Two struts swing up from a cross shaft and raise a crawler's camera arm. The shaft is 15 mm across, with a 5 x 12 mm key, and the strut must sit on it without play. 230 mm from the shaft's centre the strut carries a polymer bush of 10 mm outside diameter, which turns on the arm's pin. Along the shaft there is room from 40 to 56 mm off the machine's middle plane. At 195 mm from the shaft, an 8 x 10 mm magnet must face the deck, to work a switch when the arm is folded. The drive's peak puts 34 N m on each strut. It works in sewage, and 200 are needed a year.

Without play means more than a key. At 34 N m the key alone would push with 4 kN on about 14 mm² of aluminium. That is some 290 MPa, just over what 6061-T6 stands. So the hub is slit 1.5 mm wide and pinched by an M5 screw, and friction takes a share. How large a share is to be tested on the first pair.

The bar is 13 mm thick and tapers from 25 mm high at the hub to 17 at the tip, as the bending falls off. Beside the shaft, 34 N m gives about 25 MPa.

The magnet's hole is drilled from the underside to 1 mm past the centre line and leaves 2.5 mm of wall on each side. Every strut has it, so one piece fits left and right.

It is milled from flat bar, slit, broached for the key and anodised black.

The part in CadQuery (millimetres):

```python
"""Strut. The origin is the shaft's centre at half the bar's thickness, 47.7 mm off the machine's middle plane.
X runs toward the arm's pin, Y up and Z along the shaft."""

import cadquery as cq

CLEAR = 5.5  # M5 pinch screw
SINK = 9
KEY_DEPTH = 2.3  # DIN 6885, 5 mm wide: in the hub
SLIP = 0.02
SHAFT_D = 15
STRUT_L = 230
STRUT_T = 13
PINCH_AT = -14
STRUT_MAGNET = 195


def make_strut():
    hub, tip = 12.5, 8.5
    bar = (
        cq.Workplane("XY")
        .moveTo(-21, -hub)
        .lineTo(15, -hub)
        .lineTo(STRUT_L, -tip)
        .threePointArc((STRUT_L + tip, 0), (STRUT_L, tip))
        .lineTo(15, hub)
        .lineTo(-21, hub)
        .close()
        .extrude(STRUT_T / 2, both=True)
        .edges("|Z and <X")
        .chamfer(2)
    )
    bore_d = SHAFT_D + SLIP
    bar = (
        bar.copyWorkplane(cq.Workplane("XY", origin=(0, 0, STRUT_T / 2)))
        .pushPoints([(0, 0)])
        .cskHole(bore_d, bore_d + 2 * 0.3, 90)
        .copyWorkplane(cq.Workplane("XY", origin=(0, 0, STRUT_T / 2)))
        .pushPoints([(STRUT_L, 0)])
        .cskHole(10, 10 + 2 * 0.3, 90)
    )

    keyway = cq.Workplane("XY").box(SHAFT_D / 2 + KEY_DEPTH, 5, 2 * STRUT_T, centered=(False, True, True))
    # slit of the pinch clamp
    slit = cq.Workplane("XY", origin=(-25, 0, 0)).box(25, 1.5, 2 * STRUT_T, centered=(False, True, True))
    bar = bar.cut(keyway).cut(slit)

    return (
        bar.copyWorkplane(cq.Workplane("ZX", origin=(0, hub, 0)))
        .pushPoints([(0, PINCH_AT)])
        .cboreHole(CLEAR, SINK, 5, hub)
        .copyWorkplane(cq.Workplane("XZ", origin=(0, -hub, 0)))
        .pushPoints([(PINCH_AT, 0)])
        .hole(5, hub)
        .copyWorkplane(cq.Workplane("XZ", origin=(0, -hub, 0)))
        .pushPoints([(STRUT_MAGNET, 0)])
        .hole(8.05, hub + 1)  # for the lower limit's magnet
    )


result = make_strut()
```
